Inside the bottom of an adsorption tower, a round grid carries the bed, and something must carry the grid. The dished steel head has a 390.4 mm bore and a knuckle of 54.6 mm inside radius that starts 25 mm below the girth seam. The grid is 346 mm across and 5 mm thick; its outermost holes reach to 310 mm diameter and must stay open. Its underside should lie 50 to 60 mm below the seam. Bed and hold-down springs press with about 2.6 kN. The gas is dry air and nitrogen, and the part can never be reached again once the tower is closed. 300 are needed a year.

The head itself can be the support: a flat ring of the right diameter drops into the knuckle and finds its own height, with no brackets to measure out.

At 360 mm outside diameter the lower edge touches the knuckle 62.8 mm below the seam. With 6 mm of thickness the grid's underside lies 56.8 mm below it, inside the band asked for and well away from the seam's heat.

The bore is 320 mm. That clears the grid's outermost holes by 5 mm all round and still gives the grid a seat 13 mm wide. Spread over the rim, the load is 2,600 / (π x 360) = 2.3 N/mm, which 6 mm plate carries easily.

The ring is laser-cut from S235 plate, which welds readily to the head. It stays bare: the gas is dry, and flaking paint would end up in the bed.

The part in OpenSCAD (millimetres):

```openscad
// Support ring. Lies in the knuckle of the bottom head, where it finds its own height, well below the girth seam.

$fn = 360;

RING_D = 360;
RING_T = 6;
RING_W = 20;

eps = 0.01;

outer = RING_D;
inner = RING_D - 2 * RING_W;

difference() {
    cylinder(d = outer, h = RING_T);
    translate([0, 0, -eps])
        cylinder(d = inner, h = RING_T + 2 * eps);
}
```
